Rear cover of a robot's chest, with a speakerphone in it; six a year. Datum: the middle of the chest's underside, x forward, z up.

- The front cover starts at x = 8.25. It is 266 mm wide and reaches from z = 82 to 192.
- The chest's floor plate is 260.6 mm wide with its top at 95.5. It has an M3 thread in each side edge at x = -10, z = 89.5.
- Below the covers a tub of the same outline reaches up to z = 81.5. Its back is at x = -62, and the heads of its four screws lie on the floor plate.
- The arms, 85 mm across, leave through the flanks at x = 8, z = 144.
- The 64 mm neck rises at x = 12. Seven 3 mm leads come down through the top near (-26, -28).
- The speakerphone is 108 mm across and 18 mm thick, with three M3 threads in its back on an 80 mm circle. Its face is centred at (-83, 0, 146) and looks back, 28 degrees upwards.
- A 15 mm harness hangs down 35 mm inside that face.

The cover is fitted last, from behind.

The speakerphone's tilted housing grows out of a rounded box, so the cover curves in every direction. For six a year it is printed in resin with 2.5 mm walls, then sanded and painted.

The housing is a round pod of 124 mm with a flat chin. Its recess is 108.6 mm wide and 18 mm deep. The floor of the recess has three holes for screws from inside and a 50 mm opening for the lead.

The harness is in place before the cover, so the chin has a slot 18 mm wide that runs forwards. The cover slides over the harness from behind.

The edge stops at x = 7.75, which leaves 0.5 mm to the front cover. Each flank has its half of an 88 mm opening, 1.5 mm clear of the arm all round. A notch 76 mm wide in the top reaches back to x = -36 and frees neck and leads.

Two small ledges rest on the floor plate and carry the weight, so one countersunk M3 a side is enough to hold the cover.

CAD program (CadQuery, mm):

```python
"""Chest back."""

import math
import cadquery as cq

THIGH = 360
TRUNK = 160
SHOULDER_X = 8
SHOULDER_Z = 144
NECK_X = 12
CLEARANCE = {2: 2.4, 2.5: 2.9, 3: 3.4, 4: 4.5, 5: 5.5, 6: 6.6}
SUNK_HEAD = {3: 6.72, 4: 8.96, 5: 11.2}  # ISO 10642
SEAM = 0.5  # half the gap at a joint, and the whole gap between the chest's front and rear covers
LONG_ELBOW = (205, 172, 98, 98, ((-60, 110), (50, 96), (172, 126)), (114, 33))
SHORT_ELBOW = (150, 125, 68, 68, ((-60, 110), (35, 97), (125, 126.5)), (83, 33))
THIGH_BAND = THIGH - LONG_ELBOW[0] - SHORT_ELBOW[0]
WAIST_CUP = 88
WAIST_Z = SHORT_ELBOW[0] + THIGH_BAND + WAIST_CUP - TRUNK  # the waist's joint plane above the chest's underside
SHOULDER_ROWS = ((-42.5, 42.5, 8, 48, (2.3, 3), 15), (6, 42, 8, 48, (2.3, 3), 15), (28, 35, 10, 47, (2.3, 3), 19), (46, 28, 13, 45, (2.3, 2.6), 26), (62, 26, 11, 44, (2.2, 2.2), 27),
                 (76, 27, -4, 43, (2.1, 2), 22), (86, 32, -24, 42.5, (2, 2), 13), (97, 39, -38, 42.5, (2, 2), 4), (111.5, 42.5, -42.5, 42.5, (2, 2), 0))
CHEST_FRONT, CHEST_BACK, CHEST_W, CHEST_H, CHEST_BELT, CHEST_R = 66, -62, 266, 192, 82, 34
COVER_WALL = 2.5
FLOOR_Z, FLOOR_T = WAIST_Z + SEAM, 12
FLOOR_TOP = FLOOR_Z + FLOOR_T
CHEST_SCREW_X = 18
LEDGE = (78, 94)  # to either side, where the rear cover lies on the floor, clear of the tub's screws
POD_D, POD_CHIN, POD_AT, POD_LEAN, POD_DEEP, HARNESS_AT = 124, 64, (-83, 0, 146), 28, 62, 35
SPEAKER_D, SPEAKER_T, SPEAKER_PCD = 108, 18, 80
HARNESS_D = 15


def block(x, y, z):
    """A box between pairs of coordinates."""
    return cq.Workplane("XY", origin=(min(x), min(y), min(z))).box(
        abs(x[1] - x[0]), abs(y[1] - y[0]), abs(z[1] - z[0]), centered=False
    )


POD = cq.Plane(POD_AT, (0, 1, 0), (-math.cos(math.radians(POD_LEAN)), 0, math.sin(math.radians(POD_LEAN))))  # z out of its face, y down


def chest_body(inset=0.0):
    """The rear of a rounded oblong, up to the seam between the covers."""
    half = CHEST_W / 2 - inset
    return (
        block((CHEST_BACK + inset, SHOULDER_X - SEAM / 2), (-half, half), (CHEST_BELT, CHEST_H - inset))
        .edges("|Z and <X").fillet(CHEST_R - inset)
        .faces(">Z").edges("not >X").fillet(9 - inset)
    )


def pod_body(inset=0.0):
    """The housing of the speakerphone: round above, with a flat chin."""
    r, half, chin, corner = POD_D / 2 - inset, POD_D / 2 - inset - 7, POD_CHIN - inset, 24 - inset
    cheek = math.sqrt(r**2 - half**2)
    return (
        cq.Workplane(POD)
        .workplane(offset=-inset)
        .moveTo(-half, cheek)
        .threePointArc((0, -r), (half, cheek))
        .lineTo(half, chin - corner)
        .tangentArcPoint((half - corner, chin), relative=False)
        .lineTo(corner - half, chin)
        .tangentArcPoint((-half, chin - corner), relative=False)
        .close()
        .extrude(inset - POD_DEEP)
        .cut(block((CHEST_BACK + 22 + inset, CHEST_FRONT), (-POD_D, POD_D), (0, 2 * CHEST_H)))
        .cut(block((CHEST_BACK - 0.5 - inset, CHEST_FRONT), (-POD_D, POD_D), (0, CHEST_BELT + inset)))
    )


room = chest_body(COVER_WALL).union(pod_body(COVER_WALL))
cover = chest_body().union(pod_body()).cut(room)

# seat of the speakerphone
cover = (
    cover
    .union(cq.Workplane(POD).workplane(offset=-1).circle(SPEAKER_D / 2 + COVER_WALL + 0.3).extrude(-(SPEAKER_T + COVER_WALL - 1)))
    .cut(cq.Workplane(POD).circle((SPEAKER_D + 0.6) / 2).extrude(-SPEAKER_T))
    .cut(cq.Workplane(POD).circle(50 / 2).extrude(-(SPEAKER_T + COVER_WALL)))
    .cut(cq.Workplane(POD).polarArray(SPEAKER_PCD / 2, -90, 360, 3).circle(CLEARANCE[3] / 2).extrude(-(SPEAKER_T + COVER_WALL)))
)

# slot in the chin, which slides over the harness
chin = cq.Plane(POD.toWorldCoords((0, POD_CHIN, -HARNESS_AT - POD_DEEP / 2)), POD.zDir, POD.yDir)
cover = cover.cut(cq.Workplane(chin).slot2D(POD_DEEP + HARNESS_D + 3, HARNESS_D + 3).extrude(-POD_CHIN / 2))

# ledges and shoulder openings
for side in (1, -1):
    cover = cover.union(
        block((CHEST_BACK + 1, CHEST_BACK + 9), (side * LEDGE[0], side * LEDGE[1]), (FLOOR_TOP, FLOOR_TOP + 4))
    ).cut(
        cq.Workplane("XZ", origin=(SHOULDER_X, side * (CHEST_W / 2 + 1), SHOULDER_Z))
        .circle(SHOULDER_ROWS[-1][1] + 1.5)
        .extrude(side * 16)
    )

# the neck's notch, open to the front
cover = cover.cut(
    block((NECK_X - 48, NECK_X + 112), (-38, 38), (CHEST_H - COVER_WALL - 1, CHEST_H + 1)).edges("|Z").fillet(14)
)

# countersunk screws into the floor's sides
for plane, side in (("ZX", 1), ("XZ", -1)):
    face = cq.Workplane(plane, origin=(SHOULDER_X - CHEST_SCREW_X, side * CHEST_W / 2, FLOOR_Z + FLOOR_T / 2))
    cover = (
        cover.copyWorkplane(face)
        .pushPoints([(0, 0)])
        .cskHole(CLEARANCE[3], SUNK_HEAD[3], 90, depth=COVER_WALL + 0.1)
    )

result = cover
```
